This is the front wall of a child-built toy robot, and the piece that most others bolt to. 20,000 are needed a year.

Datum: the plate's centre, x to the right, y up.
- Two brackets stand behind it, with holes at x = ±40 and y = −30, −10, 10 and 30 mm. They are bolted at y = 10 and 30.
- A battery box bolts to the front at (±20, 30) and (−20, −10). Its lead and small plug pass through at (20, −10).
- The kit's fasteners need a 7.6 mm hole with four notches reaching 11 mm, and 3 mm of thickness.
- Children rebuild it, so every point of the 20 mm grid in this area should take a fastener.
- Neighbouring plates may lie on the same grid, so nothing may pass 10 mm beyond the outer holes.
- An arm bolted at each side can bring in 0.7 N m, bending the plate about a vertical line.
- Indoor use, handled daily.

The bracket holes and the grid settle the layout: five columns by four rows, 20 holes. Edges lie 9.8 mm from the outer holes, so the plate measures 99.6 × 79.6 mm and leaves 0.4 mm to a neighbour on the grid.

The weakest line runs through a column of four holes. It keeps 79.6 − 4 × 11 = 35.6 mm of material, with a section modulus of 35.6 × 3²/6 = 53 mm³. The arm's 700 N mm gives about 13 MPa, so ABS is strong enough at 3 mm without ribs. Both faces stay flat for whatever is bolted on.

All openings run straight through, which suits injection moulding in a plain two-plate mould with no slides. Corners follow the outer holes at a radius of 9.8 mm, and edges are rounded 0.5 mm for small hands. Shallow rings round the holes and 2.4 mm holes between them carry no load.

CAD program (CadQuery, mm):

```python
"""Chest plate."""

from math import atan2, cos, degrees, hypot, radians, sin
import cadquery as cq

PITCH = 20
PLATE = 3
HALF_STRIP = 9.8  # from a hole to the edge; neighbours lie 0.4 apart
HOLE_D = 7.6
NOTCH_TIP = 5.5
NOTCH_NECK = (4.15, 0.62)
RING_D, RING_W, RING_DEPTH = 14.6, 0.5, 0.15  # the fine line round each hole
PIP_D, PIP_SINK_D, PIP_SINK = 2.4, 4, 0.3  # the small holes between


def polar(r, angle):
    return r * cos(radians(angle)), r * sin(radians(angle))


def spun(point, angle):
    return polar(hypot(*point), degrees(atan2(point[1], point[0])) + angle)


def turned(profile):
    """A solid of revolution about z from corners (r, z)."""
    return cq.Workplane("XZ").polyline(profile).close().revolve(360, (0, 0, 0), (0, 1, 0))


def kit_hole(depth=PLATE):
    """The kit's hole with its four notches, from z = 0 up."""
    x, y = NOTCH_NECK
    hole = cq.Workplane("XY").moveTo(x, -y)
    for angle in range(0, 360, 90):
        hole = hole.threePointArc(spun((NOTCH_TIP, 0), angle), spun((x, y), angle))
        hole = hole.threePointArc(spun(polar(HOLE_D / 2, 45), angle), spun((y, x), angle))
    return hole.close().extrude(depth)


def plate_cuts(holes, pips):
    """Kit holes with their ring lines, and small holes, for a plate from z = 0 to PLATE."""
    r, w = RING_D / 2, RING_W / 2
    rings = [turned([(r - w, z), (r + w, z), (r, z + way * RING_DEPTH)]) for z, way in ((PLATE, -1), (0, 1))]
    foot = [(PIP_SINK_D / 2, 0), (PIP_SINK_D / 2 - PIP_SINK, PIP_SINK), (PIP_D / 2, PIP_SINK)]
    pip = turned([(0, 0), *foot, *[(r, PLATE - z) for r, z in foot[::-1]], (0, PLATE)])
    cuts = [cut.translate((x, y, 0)).val() for cut in (kit_hole(), *rings) for x, y in holes]
    cuts += [pip.translate((x, y, 0)).val() for x, y in pips]
    return cq.Workplane("XY").newObject(cuts)


columns = 5
rows = 4


def grid(n):
    return [(k - (n - 1) / 2) * PITCH for k in range(n)]


length, width = [(n - 1) * PITCH + 2 * HALF_STRIP for n in (columns, rows)]
plate = (
    cq.Workplane("XY")
    .box(length, width, PLATE, centered=(True, True, False))
    .edges("|Z")
    .fillet(HALF_STRIP)
    .faces("<Z or >Z")
    .edges()
    .fillet(0.5)
    .cut(
        plate_cuts(
            [(x, y) for x in grid(columns) for y in grid(rows)],
            [(x, y) for x in grid(columns - 1) for y in grid(rows)],
        )
    )
)

result = plate
```
